This is the body of a prosthetic knee's oil brake. It rocks in the shin frame, and the thigh yoke turns about it. Positions are from the knee axis and the middle plane.
- Vane: 21.44 mm tip radius, 17.94 mm wide, on a hub of 10.44 mm radius; swings 150 degrees under oil at up to 31.6 MPa.
- Two covers: 44.5 mm pilot, M46 x 1 thread, seated 9 mm from the middle.
- Rocker pin: 30 mm ahead, 34 mm below, in flanged bushes of 10 mm outside diameter with 1 mm flanges; 3.3 kN.
- Frame walls there: 34.2 mm apart. Yoke cheeks: 44 mm apart.
- Two posts, 13 mm to each side below the axis, stop it after 4 degrees.
- Lock tongue: 8 x 3 mm, pushing 3.7 kN along a line 27 mm from the axis.
- Extension spring's rods: one on each side, 18.5 to 21.5 mm from the middle, running from below the drum up to a pin on the cheek, 17.5 mm from the axis.
- Bumper for the straight knee: 29 x 9 x 3 mm, let in 2 mm, 35 mm ahead; the yoke lands on it 19 mm above the axis.
- It also holds the stance plunger, swing valves, check valves, feed spool and expansion piston.
- 1,000 a year.

Putting every valve and oil way in one block removes hoses and joints. It needs accurate bores from five sides, so I mill it from 7075-T6 and hard anodise it.

A drum of 30 mm radius and 43 mm width surrounds the chamber. Ahead of and below it a 32 mm wide nose carries the pin and the expansion piston; with the bush flanges it fills 34 of the frame's 34.2 mm. The chamber is 21.5 mm in radius, which leaves 0.06 mm over the vane. The two cover seats are held to 0.02 mm, because they set the 0.03 mm gap on each side of it.

The chamber's thinnest outer wall is under the lock's notch, about 5 mm. There 31.6 MPa x 21.5 / 5 gives 136 MPa. The notch's end takes the tongue on 8 x 2.4 mm, or 190 MPa. Both swing valves share one cross bore, so each can be set from its own side. Two pads, sloped by 4 degrees, land flat on the posts.

The part in CadQuery (millimetres):

```python
"""Rocker."""

import math
import cadquery as cq


class Bore:
    def __init__(self, at, along, d, depth, kind="drill", pitch=0, left=False):
        self.at, self.along, self.d, self.depth = at, along, d, depth
        self.kind, self.pitch, self.left = kind, pitch, left


UP = (0, 0, 1)
DOWN = (0, 0, -1)
BACK = (0, 1, 0)
LATERAL = (1, 0, 0)
MEDIAL = (-1, 0, 0)
SIDES = (1, -1)
DRILL_POINT = 0.3  # height of a 118 degree point, in diameters
REAM_STOCK, REAM_RUN_OUT, TAP_RUN_OUT = 0.2, 0.6, 2  # the last in pitches


def polar(r, angle, about=(0, 0)):
    return about[0] + r * math.cos(math.radians(angle)), about[1] + r * math.sin(math.radians(angle))


KNEE_RANGE = 150
ROCKER_RANGE = 4
PIVOT = (-30, -34)
BUMPER_L = 29
BUMPER_W = 9
BUMPER_SEAT = 2
DRUM_R, DRUM_HALF, NOSE_HALF, SWING_BOSS_R = 30, 21.5, 16, 4.2
NOSE_Y, NOSE_TOP, SHELF_Z = -41, 18, -36
LIP_Y, ROOF_Z = 5.5, 32  # the yoke's rear lip, which meets the shelf at full flexion
SHELF_Y = LIP_Y * math.cos(math.radians(KNEE_RANGE)) + ROOF_Z * math.sin(math.radians(KNEE_RANGE))
ROCKER_SIDE = [(0, NOSE_TOP), (NOSE_Y, NOSE_TOP, 1), (NOSE_Y, -26, 8), (-38, -43, 8), (-23, -43, 8), (-14, SHELF_Z, 8), (SHELF_Y, SHELF_Z, 1), (SHELF_Y, 0)]
DRUM_GROOVES, GROOVE_R, GROOVE_SPAN, GROOVE_CUTTER_R = [(-17, -9), (-5, 5), (9, 17)], 28.8, (-52, 118), 10  # x from, to; angles from +y
ROD_GAP_Y = (-16.5, 19)
STOP_PAD_X, STOP_PAD = 9.5, [polar(reach, ROCKER_RANGE, (-8, SHELF_Z)) for reach in (0, 21)]  # lies flat on the posts at the end of the rocker's range
CHAMBER_R = 21.5
CHAMBER_HALF = 9
CHAMBER_FLOOR = -4
CHAMBER_CORNER = 4.1
HUB_R = 10.5
COVER_T = 9
COVER_PILOT_R = 22.25
COVER_THREAD = 46
COVER_SEAT = [(0, CHAMBER_HALF), (COVER_PILOT_R, CHAMBER_HALF), (COVER_PILOT_R, 12), (22.6, 12.8), (23.1, 12.8), (23.1, 14.1), (COVER_THREAD / 2, 14.1), (COVER_THREAD / 2, DRUM_HALF),
              (0, DRUM_HALF)]  # the cone leads the O-ring in
ABUTMENT_ANGLE = -130
ABUTMENT_GROOVE = (4, 2.5)
SWING, GATE, BYPASS, REFILL, CROSS_END, ACCUMULATOR = (-22.5, -15), (0, -17.5), (10, -13), (-15, -8.5), (-9, -15), (-34.7, -6.5)
WAY_X, WAY_D, RISER_Y, OUTLET_Z, OIL_GROOVE_W, OIL_GROOVE_DEEP = 5.5, 2, -27.5, 4.4, 3.2, 1.5
OIL_GROOVES = {1: [[(15, -3), BYPASS, GATE], [CROSS_END, REFILL]], -1: [[BYPASS, GATE, CROSS_END], [REFILL, (-15, -3)]]}
BLEED, BLEED_DEEP = OIL_GROOVES[-1][1:], 0.15  # on the lateral face, past the refill valve
CHECK_VALVES = [(1, BYPASS), (-1, REFILL)]
CHECK_BORE = 3.6
CHECK_DEEP = 10
CAGE_D = 3.1
ACCUMULATOR_END = 6.2
SWING_PITCH = 0.5
SWING_DOWEL_X = 14
SWING_DOWEL_SEAT = 2.03
SWING_DOWEL_L = 20
BUMPER_PLACE = (0, -35, NOSE_TOP - BUMPER_SEAT)
FEED = (WAY_X + 1.5, -34)  # (x, y) of the bore from the accumulator that cuts the outlet's side
OIL_PLUGS = [Bore((WAY_X, NOSE_Y, OUTLET_Z), BACK, 4, 4.1, "tap", 0.7), *[Bore((s * WAY_X, NOSE_Y, SWING[1]), BACK, 4, 4.1, "tap", 0.7) for s in SIDES],
             Bore((*FEED, NOSE_TOP - BUMPER_SEAT), DOWN, 4, 4.1, "tap", 0.7)]
FILLER = Bore((WAY_X, RISER_Y, NOSE_TOP), DOWN, 3, 4, "tap", 0.5)
ROCKER_HOLES = {
    "pivot": [Bore((NOSE_HALF, *PIVOT), MEDIAL, 10, 2 * NOSE_HALF + 1, "ream")],
    "gate": [Bore((s * CHAMBER_HALF, *GATE), (-s, 0, 0), WAY_D, CHAMBER_HALF) for s in SIDES],
    "oil way": [*[Bore((s * CHAMBER_HALF, *CROSS_END), (-s, 0, 0), WAY_D, 4.5) for s in SIDES], *[Bore((-s * CHAMBER_HALF, *p), (s, 0, 0), WAY_D, CHAMBER_HALF) for s, p in CHECK_VALVES]],
    "check valve": [Bore((s * CHAMBER_HALF, *p), (-s, 0, 0), CHECK_BORE, CHECK_DEEP) for s, p in CHECK_VALVES],
    "swing valve": [Bore((s * DRUM_HALF, *SWING), (-s, 0, 0), *sizes) for sizes in ((5.5, 8, "ream"), (5, 13.4, "tap", SWING_PITCH, True), (4.5, 16.9), (4, 18.89, "ream"), (CAGE_D, DRUM_HALF)) for s in SIDES],
    "swing dowel": [Bore((s * SWING_DOWEL_X, NOSE_Y, SWING[1] - 2.55), BACK, SWING_DOWEL_SEAT, SWING_DOWEL_L, "ream") for s in SIDES],
    "accumulator": [Bore((-NOSE_HALF, *ACCUMULATOR), LATERAL, 10, 4.5, "tap", 0.75), Bore((-NOSE_HALF, *ACCUMULATOR), LATERAL, 8, NOSE_HALF + ACCUMULATOR_END, "ream")],
    "oil plug": [*OIL_PLUGS, FILLER],
    "feed valve": [Bore(OIL_PLUGS[3].at, DOWN, 2.5, 20, "ream")],
    "outlet": [Bore(OIL_PLUGS[0].at, BACK, WAY_D, 22)],
    "cross way": [Bore(p.at, BACK, 2.5, CROSS_END[0] - NOSE_Y - 0.5) for p in OIL_PLUGS[1:3]],
    "riser": [Bore(FILLER.at, DOWN, 2.5, NOSE_TOP - SWING[1] - 0.5)],
    "stance plunger": [Bore((0, 0, SHELF_Z), UP, 9, 10, "flat"), Bore((0, 0, SHELF_Z), UP, 10, 4.5, "tap", 0.75), Bore((0, 0, SHELF_Z), UP, 4, 20.5, "ream")],
}
ROCKER_BORES = [hole for holes in ROCKER_HOLES.values() for hole in holes]
PLUNGER_LEAD_D, PLUNGER_LEAD_Z = 4.763, SHELF_Z + 9.7  # a ball-ended mouth leads the plunger's O-ring in
SWING_LEAD = [(0, DRUM_HALF), (3.1, DRUM_HALF), (2.7, DRUM_HALF - 0.7), (0, DRUM_HALF - 0.7)]  # and a 60 degree one each swing screw's
LOCK = (-13, 33.5)
PAWL_L = 16.5
PAWL_SLOPE = -20
TONGUE_T = 3
NOTCH_HALF = 7
NOTCH_L = PAWL_L + 0.15
NOTCH_CORNER = 2.4


def outline(corners):
    """A polygon; a third number at a corner rounds it."""
    points = [c[:2] for c in corners]
    sketch = cq.Sketch().polygon(points + points[:1])
    for corner in corners:
        if len(corner) == 3:
            nearest = cq.selectors.NearestToPointSelector((*corner[:2], 0))
            sketch = sketch.vertices(nearest).fillet(corner[2]).reset()
    return sketch


def across(corners, x0, x1):
    """An outline in (y, z), extruded from x0 to x1."""
    return cq.Workplane("YZ", origin=(x0, 0, 0)).placeSketch(outline(corners)).extrude(x1 - x0)


def turn(profile, at, along):
    """A turned outline in (radius, height), revolved about the axis that runs along from a point."""
    turned = cq.Workplane("XZ").polyline(profile).close().revolve(360, (0, 0, 0), (0, 1, 0))
    return turned.val().moved(cq.Plane(origin=at, normal=along).location)


def pilot(hole):
    """Diameter and depth of the drill that starts a hole."""
    if hole.kind == "tap":
        return hole.d - hole.pitch + 0.05 * (hole.pitch in (0.75, 1.25)), hole.depth + TAP_RUN_OUT * hole.pitch
    if hole.kind == "ream":
        return round(hole.d - REAM_STOCK, 1), hole.depth + REAM_RUN_OUT
    return hole.d, hole.depth


def drill(body, *holes):
    for hole in holes:
        d, depth = pilot(hole)
        steps = [(d / 2, hole.depth), (d / 2, depth)] if depth > hole.depth else []
        point = 0 if hole.kind == "flat" else DRILL_POINT * d
        body = body.cut(turn([(0, 0), (hole.d / 2, 0), (hole.d / 2, hole.depth), *steps, (0, depth + point)], hole.at, hole.along))
    return body


def drum_groove(x0, x1):
    start, end = GROOVE_SPAN
    middle = (start + end) / 2
    mid_r, outer_r = GROOVE_R + GROOVE_CUTTER_R, GROOVE_R + 2 * GROOVE_CUTTER_R
    return (
        cq.Workplane("YZ", origin=(x0, 0, 0))
        .moveTo(*polar(GROOVE_R, start))
        .threePointArc(polar(GROOVE_R, middle), polar(GROOVE_R, end))
        .threePointArc(polar(GROOVE_CUTTER_R, end + 90, polar(mid_r, end)), polar(outer_r, end))
        .threePointArc(polar(outer_r, middle), polar(outer_r, start))
        .threePointArc(polar(GROOVE_CUTTER_R, start - 90, polar(mid_r, start)), polar(GROOVE_R, start))
        .close()
        .extrude(x1 - x0)
    )


def oil_grooves(side, ways, deep):
    grooves = cq.Workplane()
    for way in ways:
        for a, b in zip(way, way[1:]):
            groove = (
                cq.Workplane("YZ", origin=(side * CHAMBER_HALF, 0, 0))
                .center((a[0] + b[0]) / 2, (a[1] + b[1]) / 2)
                .slot2D(math.dist(a, b) + OIL_GROOVE_W, OIL_GROOVE_W, math.degrees(math.atan2(b[1] - a[1], b[0] - a[0])))
                .extrude(-side * deep)
            )
            grooves = grooves.union(groove)
    return grooves


def abutment_groove():
    width, deep = ABUTMENT_GROOVE
    return (
        cq.Workplane(on_axis(-CHAMBER_HALF, ABUTMENT_ANGLE))
        .center(HUB_R + deep - width, 0)
        .rect(2 * width, width)
        .extrude(2 * CHAMBER_HALF)
        .edges("|X")
        .fillet(1.7)
    )


PAWL_PLANE = cq.Plane(cq.Location((0, *LOCK), (PAWL_SLOPE, 0, 0)) * cq.Location((0, 0, -TONGUE_T / 2)))


def rocker_body():
    """The rocker before its drilled holes."""
    drum = (
        cq.Workplane("YZ", origin=(-DRUM_HALF, 0, 0))
        .circle(DRUM_R)
        .extrude(2 * DRUM_HALF)
        .moveTo(*SWING)
        .circle(SWING_BOSS_R)
        .extrude(2 * DRUM_HALF)
    )
    nose = (
        cq.Workplane("YZ", origin=(-NOSE_HALF, 0, 0))
        .circle(DRUM_R)
        .extrude(2 * NOSE_HALF)
        .union(across(ROCKER_SIDE, -NOSE_HALF, NOSE_HALF))
        .edges("|X")
        .filter(lambda e: abs(e.Center().z) > 1 and math.isclose(math.hypot(e.Center().y, e.Center().z), DRUM_R, abs_tol=1e-3))
        .fillet(CHAMBER_CORNER)
    )
    floor_half = math.sqrt(CHAMBER_R**2 - CHAMBER_FLOOR**2)
    chamber = (
        cq.Workplane("YZ", origin=(-DRUM_HALF, 0, 0))
        .moveTo(floor_half, CHAMBER_FLOOR)
        .threePointArc((0, CHAMBER_R), (-floor_half, CHAMBER_FLOOR))
        .close()
        .extrude(2 * DRUM_HALF)
        .edges("|X")
        .fillet(CHAMBER_CORNER)
    )
    hub = cq.Workplane("YZ", origin=(-DRUM_HALF, 0, 0)).circle(HUB_R).extrude(2 * DRUM_HALF)
    body = drum.union(nose).cut(chamber.union(hub))
    for s in SIDES:
        body = body.cut(turn(COVER_SEAT, (0, 0, 0), (s, 0, 0)))
        body = body.cut(across([(ROD_GAP_Y[0], 0), (ROD_GAP_Y[0], -35), (ROD_GAP_Y[1], -35), (ROD_GAP_Y[1], 0)], s * (CHAMBER_HALF + COVER_T), s * DRUM_HALF))
    return body


def on_axis(x, angle, side=1):
    """On the knee axis: local z points out of that side, local x stands at the angle from +y."""
    return cq.Plane(origin=(x, 0, 0), xDir=(0, *polar(1, angle)), normal=(side, 0, 0))


rocker = rocker_body()
for x0, x1 in DRUM_GROOVES:
    rocker = rocker.cut(drum_groove(x0, x1))
for s in SIDES:
    rocker = rocker.cut(oil_grooves(s, OIL_GROOVES[s], OIL_GROOVE_DEEP))
    rocker = rocker.cut(across([*STOP_PAD, (STOP_PAD[1][0], SHELF_Z - 1)], s * STOP_PAD_X, s * NOSE_HALF))
    rocker = rocker.cut(turn(SWING_LEAD, (0, *SWING), (s, 0, 0)))
rocker = rocker.cut(oil_grooves(1, BLEED, BLEED_DEEP))
notch = [(NOTCH_HALF, 0), (NOTCH_HALF, NOTCH_L, NOTCH_CORNER), (-NOTCH_HALF, NOTCH_L, NOTCH_CORNER), (-NOTCH_HALF, 0)]
rocker = rocker.cut(cq.Workplane(PAWL_PLANE).placeSketch(outline(notch)).extrude(8))  # the lock's notch
rocker = rocker.cut(abutment_groove())
rocker = rocker.cut(cq.Workplane("XY", origin=BUMPER_PLACE).slot2D(BUMPER_L, BUMPER_W).extrude(BUMPER_SEAT))
rocker = drill(rocker, *ROCKER_BORES)
rocker = rocker.cut(cq.Workplane("XY", origin=(0, 0, PLUNGER_LEAD_Z)).sphere(PLUNGER_LEAD_D / 2))

result = rocker
```
